- Ends the opening swing of a knife switch with two parallel blades.
- Datum: mid-plane between the blades.
- The pin spans the gap and sits in a 6 mm hole in each blade. Blades are 4 thick.
- The gap is 6 while the blades lie on their hinge tongue, and closes towards 5.6 away from it. Nothing may prise the blades off that tongue.
- At the end of the swing the pin's middle lands in a round seat, 9 diameter, in the 6 mm copper tongue.
- Load there: 3.1 kN across the pin, shared by both blades.
- It must not fall out while the blades are held together.
- 15,000 a year; indoor air.

A shouldered pin needs no fastener: the blades themselves trap its collar. The collar is 9 in diameter to fill the seat, and 5.6 long, so it never holds the blades off the 6 mm tongue.

The ends are 5.8 for the 6 mm holes and stand 1 mm proud of each blade, 16 mm overall. Each carries 1,550 N, or 59 MPa in shear. With the load 2.2 mm from the shoulder, bending adds about 180 MPa, which cold-worked low-carbon steel can take.

The shape has no undercuts, so it is cold headed from wire in C10C and then zinc plated. Small chamfers help the ends into the blades.

The model, in FreeCAD:

```python
"""Stop pin."""

import FreeCAD as App
import Part
from FreeCAD import Vector

TONGUE_T = 6
BLADE_T = 4
FREE_GAP = TONGUE_T - 0.4  # the blades' least gap, away from the tongue; the collar is as long
STOP_HOLE = 6
STOP_D, STOP_COLLAR = STOP_HOLE - 0.2, 9
KNIFE_X = TONGUE_T / 2 + BLADE_T


def pin_end(d, length, edge=0.3):
    """Half the section of a pin's chamfered end, at length from its middle."""
    return [(d / 2, length - edge), (d / 2 - edge, length), (0, length)]


def pin_profile(left, right):
    """Half the section of a pin, from its two halves, each given from the middle outward."""
    return [(r, -z) for r, z in reversed(left)] + right


def stop_pin_profile():
    half = pin_end(STOP_COLLAR, FREE_GAP / 2)[:2] + [(STOP_D / 2, FREE_GAP / 2)] + pin_end(STOP_D, KNIFE_X + 1)
    return pin_profile(half, half)


profile = stop_pin_profile()

section = Part.Face(Part.makePolygon([Vector(r, 0, z) for r, z in profile + profile[:1]]))
pin = section.revolve(Vector(0, 0, 0), Vector(0, 0, 1), 360)

result = pin
Part.show(result)
```
